A quadcopter holds its height by a pressure sensor, which gusts and rotor wash would disturb. The sensor stands on the main circuit board, within a circle of 3.2 mm, and is about 1 mm high with its port on top. A disc of open-cell foam, 10 mm across and 3 mm thick, is to lie over it as a wind screen. This piece goes between board and disc. It must hold the disc clear of the port, keep draughts out at the side and let no glue near the port. It carries no load but the disc, and 50,000 are needed a year.

A ring of closed-cell foam tape does it: 10 mm outside to match the disc, with a 4 mm window that leaves 0.4 mm round the sensor. It is 2 mm thick, so the disc lies about 1 mm above the port and air reaches it only through the open foam.

The tape brings its own adhesive, on the ring's faces only, so no liquid glue can creep into the port. The 3 mm wide band seals against the board and gives the disc a broad seat. Its cells must be closed, since an open-cell tape would let draughts in at the side.

Foam tape comes in sheets of even thickness, so a steel-rule die cuts window and outline in one stroke. That keeps the two concentric and needs no mould. A moulded rubber ring would need both a tool and a separate adhesive.

The part in CadQuery (millimetres):

```python
"""Barometer ring. Foam tape round the barometer, and higher than it: no glue comes near its port."""

import cadquery as cq

FOAM_D = 10
FOAM_WINDOW = 4
FOAM_RING = 2

bore = FOAM_WINDOW
d = FOAM_D
length = FOAM_RING

result = cq.Workplane("XY").circle(d / 2).circle(bore / 2).extrude(length)
```
